- Passes up to 204 N m from a robot joint's gear to the next piece.
- Datum: the next piece's face, z into the joint.
- Next piece: 70 mm centring bore, ten M4 threads on a 102 mm circle, 4 mm dowel at 42 mm radius, midway between two. M4 screws come through the gear, at 3 N m.
- Around it: housing bore 111 mm, foam seal bore 110.4 mm.
- Gear: rim, 88 mm bore, 110 mm outside, at z = 10. Thin web from z = 13.2, cup of 61 mm bore above; both must stay free. Two M3 screws at 51 mm radius, 10° from the dowel's line, hold it before assembly.
- Motor shaft: 25 mm, ends at z = 11; lip seal 25 x 32 x 4.
- A cable tube, 18.06 mm outside, 15 mm bore, turns with it.
- Grease inside, topped up from the output side.
- 450 a year.

All the fits share one axis, so the flange is turned from 7075-T6 bar, then drilled and anodised.

Torque goes through by friction: ten M4 at about 3.75 kN give 10 × 3,750 × 0.15 × 0.051 = 287 N m, above the 204. A 69.96 mm spigot centres the next piece.

The gear is held by its rim alone. An 87.98 mm register enters the 88 mm bore and stops at z = 12, 1.2 mm short of the web. The central boss is 59 mm across, 1 mm clear inside the cup, and rises to z = 15 to house the whole seal in a 32 mm bore.

The cable tube is pressed into an 18 mm seat, 0.06 mm tight. A face groove for a 91 x 1 O-ring runs inside the screw circle, so the M4 holes stay outside the grease. Beside the centre, a 2.5 mm hole with an M3 thread at its mouth lets grease in and takes a plug screw.

CAD program (CadQuery, mm):

```python
"""Large output flange."""

import math
import cadquery as cq

CLOSE = 0.02
SLIP = 0.04
LEAD_IN = 0.5
CLEAR = {2: 2.4, 2.5: 2.9, 3: 3.4, 4: 4.5, 5: 5.5}
GLAND_H, GLAND_W = 0.75, 1.4  # groove of a face O-ring, in cords: 25 % squeeze, 75 % fill
CUP_GAP = 1

# faces that couple
pilot, pilot_h, dowel = 70, 3, 4
circle, count, phase, screw = 102, 10, 18, 4
link_circle = 84
hold_angle, hold_screw = -8, 3
# output flange and cable tube
hub, flange, rim_pilot, grease_r = 110.4, 10, 12, 24
tube_seat, tube_bore = 18, 15
# strain wave gear and crossed roller bearing
cup = (61, 62.4)
race = 88
rim_ring = (91, 1)  # bore and cord of the O-rings round the grease
# gear plate, sleeve, motor and shaft
shaft_end = 25
seal_section, seal_w = 3.5, 4

# heights that follow from the sizes above
recess = 1
seal_z = flange + 1
tube_z = recess + 1


def section(*corners):
    """A half section through corners (r, z); a third number chamfers that corner."""
    points = []
    for before, here, after in zip(corners[-1:] + corners[:-1], corners, corners[1:] + corners[:1]):
        p = cq.Vector(*here[:2])
        if len(here) > 2:
            points += [p + (cq.Vector(*q[:2]) - p).normalized() * here[2] for q in (before, after)]
        else:
            points.append(p)
    return cq.Workplane("XZ").polyline([(p.x, p.y) for p in points]).close()


def flange_section():
    """It centres and clamps the flexspline by the thick rim alone; diaphragm and cup stand free."""
    spigot, rim = (pilot - SLIP) / 2, (race - CLOSE) / 2
    boss, seal = cup[0] / 2 - CUP_GAP, shaft_end / 2 + seal_section
    top, floor = seal_z + seal_w, seal_z - 1
    return section(
        (tube_bore / 2, recess), (pilot / 2 - 3, recess),
        (pilot / 2 - 3, -pilot_h, 0.5), (spigot, -pilot_h, LEAD_IN), (spigot, 0),
        (hub / 2, 0, LEAD_IN), (hub / 2, flange, LEAD_IN),
        (rim, flange), (rim, rim_pilot, 0.3), (boss, rim_pilot),
        (boss, top, LEAD_IN), (seal, top, LEAD_IN), (seal, seal_z),
        (seal - 1.5, seal_z), (seal - 1.5, floor),
        (tube_seat / 2, floor, 0.3), (tube_seat / 2, tube_z), (tube_bore / 2, tube_z),
    )


part = flange_section().revolve(360, (0, 0), (0, 1))

# groove of the O-ring
bore, cord = rim_ring
groove = (
    cq.Workplane("XY", origin=(0, 0, flange - GLAND_H * cord))
    .circle(bore / 2 + GLAND_W * cord)
    .circle(bore / 2)
    .extrude(GLAND_H * cord)
)
part = part.cut(groove)

# coupling holes
coupling_holes = (
    cq.Workplane("XY")
    .polarArray(circle / 2, phase, 360, count)
    .circle(CLEAR[screw] / 2)
    .extrude(flange)
)
part = part.cut(coupling_holes)

# gear threads
gear_threads = (
    cq.Workplane("XY")
    .polarArray(circle / 2, phase + hold_angle, 360, 2)
    .circle(hold_screw / 2)
    .extrude(flange)
)
part = part.cut(gear_threads)

# dowel hole, reamed above the drill's point
depth, core = dowel + 1.2, (dowel - 0.2) / 2
drilled = depth + 0.7
dowel_hole = (
    cq.Workplane("XZ", origin=(link_circle / 2, 0, 0))
    .polyline([
        (0, 0), (dowel / 2, 0), (dowel / 2, depth), (core, depth),
        (core, drilled), (0, drilled + core * math.tan(math.radians(20))),
    ])
    .close()
    .revolve(360, (0, 0), (0, 1))
)
part = part.cut(dowel_hole)

# grease way and grease thread
grease = cq.Workplane("XY", origin=(-grease_r, 0, recess))
part = part.cut(grease.circle(2.5 / 2).extrude(seal_z + seal_w - recess))
part = part.cut(grease.circle(3 / 2).extrude(6))

result = part
```
